- Job: lead seven cables and hoses up through the hollow main axis of a robot, and keep them out of the gear oil around them.
- Datum: the downward-facing shoulder in the turning frame. Above it is a 58 mm bore 9 mm long that must hold the tube.
- The tube turns with the frame. A 60 mm lip seal in the fixed base runs on it from 127.5 to 135.5 mm below the datum.
- The base's deck ends 152 mm below the datum; the tube must end inside it.
- The tightest part around it is a gear with a 63 mm bore, turning at up to 1,840 rpm.
- The lines pack within a 46 mm circle. They are gripped at the top, and twist and swing below the tube by ±180°.
- 3,000 a year.

The seal fixes the outside at 60 mm, which leaves 1.5 mm all round to the spinning gear. A 50 mm bore gives the 46 mm bundle room and leaves a 5 mm wall.

It is turned from C45 tube, which can be induction-hardened at the lower end, where the lip runs, and then ground. The rest stays soft.

The top 10 mm is 58.09 mm across. That is 0.09 mm tight in the frame, so no screws are needed in a space that has none to give. The step up to 60 mm butts against the frame's shoulder and sets the tube square, which matters because the seal runs some 130 mm below a short seat.

The tube is 150 mm long and ends 140 mm below the datum, past the seal but inside the deck. Its bore flares to 54 mm at the lower mouth, and the edge there is rounded to 0.7 mm, so the swinging lines don't bear on a sharp edge.

The outside tapers to 56 mm over the lowest 4 mm, because the tube enters the seal from above, against the lip, as the frame is lowered onto the base. A 60 mm seal needs about 56 mm there. A plain 0.5 mm chamfer would leave the end 59 mm across, 3 mm too wide, and the lip could fold or be cut and let oil down onto the lines. The taper ends 0.5 mm below the seal, so the lip runs on the full 60 mm. The corner between them is polished, as the lip slides over it. The taper is also why the flare stops at 54 mm: that leaves 1 mm of wall at the mouth.

The model, in build123d:

```python
"""Cable tube, upright as in the robot. z counts up from the robot's floor; the brief's datum, the frame's shoulder, is at z = 290."""

import math
from typing import NamedTuple
from build123d import *

DOWN = (0, 0, -1)


def evenly(count, first=0):
    return [first + 360 * k / count for k in range(count)]


class Seat(NamedTuple):
    at: list
    out: tuple
    steps: list  # (diameter, depth), widest first
    groove: tuple = ()  # for a circlip: diameter, depth of its lower flank, width
    pressed: tuple = ()  # numbers of the inner steps that take a ring, and so have a lead-in


class Reducer(NamedTuple):
    """z runs from the case's mounting face to the output."""
    outer: float
    flange: float
    pilot: float
    back: float
    carrier: float
    output: float
    case_r: float
    case_screw: float
    case_grip: float
    output_r: float
    output_screw: float
    output_angles: list
    hollow: float


LEAD_IN = 0.5
TIGHT = 0.03
SNUG = 0.01
BEARING = {"6000": (10, 26, 8), "6001": (12, 28, 8), "6002": (15, 32, 9), "6201": (12, 32, 10), "6300": (10, 35, 11), "6805": (25, 37, 7),
           "61814": (70, 90, 10), "71916": (80, 110, 16), "71917": (85, 120, 18), "tilt": (40, 65, 10), "flange": (30, 55, 10),
           "NK1816": (18, 26, 16), "NK1516": (15, 23, 16), "HK1516": (15, 21, 16), "HK1512": (15, 21, 12)}
SEAT = {size: outside - SNUG for size, (_, outside, _) in BEARING.items()}  # the bores that grip the outer rings
SEAT |= {size: BEARING[size][1] - 2 * TIGHT for size in ("71916", "71917")}  # bores in aluminium, which is warmed to take these rings and grips them up to 60 C
SEAT |= {size: BEARING[size][1] - 0.024 for size in ("NK1816", "NK1516", "HK1516", "HK1512")}  # N6: the fit alone holds a needle bearing's ring
SEAL = {1: (60, 80, 8), 4: (100, 120, 12), 5: (48, 58, 4), 6: (50, 58, 4), "Pivot": (28, 37, 4), "Tube": (25, 32, 4), "Shaft": (15, 21, 3)}
SWING = Reducer(288, 50, 208, 28, 184, 58, 113, 8, 30, 76, 12, evenly(9, 20), 79)
BASE_CEILING = 138
CABLE_BORE = 50
TUBE_MOUTH = BASE_CEILING + 12
SEAL_TAPER, MOUTH_EDGE = (56, 4), 0.7  # end diameter and length of the taper that opens the seal's lip; radius of the edges at the mouth
FRAME_Z = 222
FRAME_TOP = 297
SWING_SEAT = Seat([(0, 0, FRAME_Z)], DOWN, [(SWING.pilot, 32), (SEAT["61814"], 67), (82, 68), (58, 78)], pressed=(1,))


def outline(corners):
    """A flat face from corners (x, y) or (x, y, radius)."""
    points, runs = [Vector(c[0], c[1]) for c in corners], []
    for k, (corner, p) in enumerate(zip(corners, points)):
        if len(corner) < 3:
            runs.append([p])
            continue
        a, b = (points[k - 1] - p).normalized(), (points[(k + 1) % len(points)] - p).normalized()
        half, r = math.acos(a.dot(b)) / 2, corner[2]
        runs.append([p + a * (r / math.tan(half)), p + (a + b).normalized() * (r / math.sin(half) - r), p + b * (r / math.tan(half))])
    edges = []
    for run, after in zip(runs, runs[1:] + runs[:1]):
        edges += [Edge.make_three_point_arc(*run)] if len(run) > 1 else []
        edges.append(Edge.make_line(run[-1], after[0]))
    face = Face(Wire(edges))
    return face if face.normal_at().Z > 0 else -face


def turned(profile):
    """A body of revolution about z from corners (radius, z)."""
    return Solid.revolve(Plane.XZ * outline(profile), 360, Axis.Z)


def steps(start, lengths):
    """Corners (radius, z) along steps of (diameter, end)."""
    ends = [start, *[end for _, end in lengths]]
    return [(d / 2, z) for (d, _), a, b in zip(lengths, ends, ends[1:]) for z in (a, b)]


def chamfered(profile, size=LEAD_IN):
    """An anticlockwise profile with a lead-in on every square outside corner."""
    result = []
    for k, p in enumerate(profile):
        a, b = Vector(*profile[k - 1]) - Vector(*p), Vector(*profile[(k + 1) % len(profile)]) - Vector(*p)
        cut = min(size, 0.4 * a.length, 0.4 * b.length)
        if p[0] and cut > 0.15 and abs(a.dot(b)) < 1e-6 and a.cross(b).Z < 0:
            result += [tuple(Vector(*p) + v.normalized() * cut)[:2] for v in (a, b)]
        else:
            result.append(p)
    return result


def cable_tube_profile():
    """Its lower end is tapered outside, to enter the seal, and flared inside, where the lines swing."""
    (_, shoulder), (seat, _) = SWING_SEAT.steps[2:]
    start, top = TUBE_MOUTH, FRAME_TOP + 3
    end, taper = SEAL_TAPER
    outside = [(end / 2, start, MOUTH_EDGE), *steps(start + taper, [(SEAL[1][0], FRAME_Z + shoulder), (seat + 3 * TIGHT, top)])]
    return chamfered([*outside, (CABLE_BORE / 2, top), (CABLE_BORE / 2, start + 12), (CABLE_BORE / 2 + 1, start + 2), (CABLE_BORE / 2 + 2, start, MOUTH_EDGE)])


with BuildPart() as tube:
    add(turned(cable_tube_profile()))

result = tube.part
```
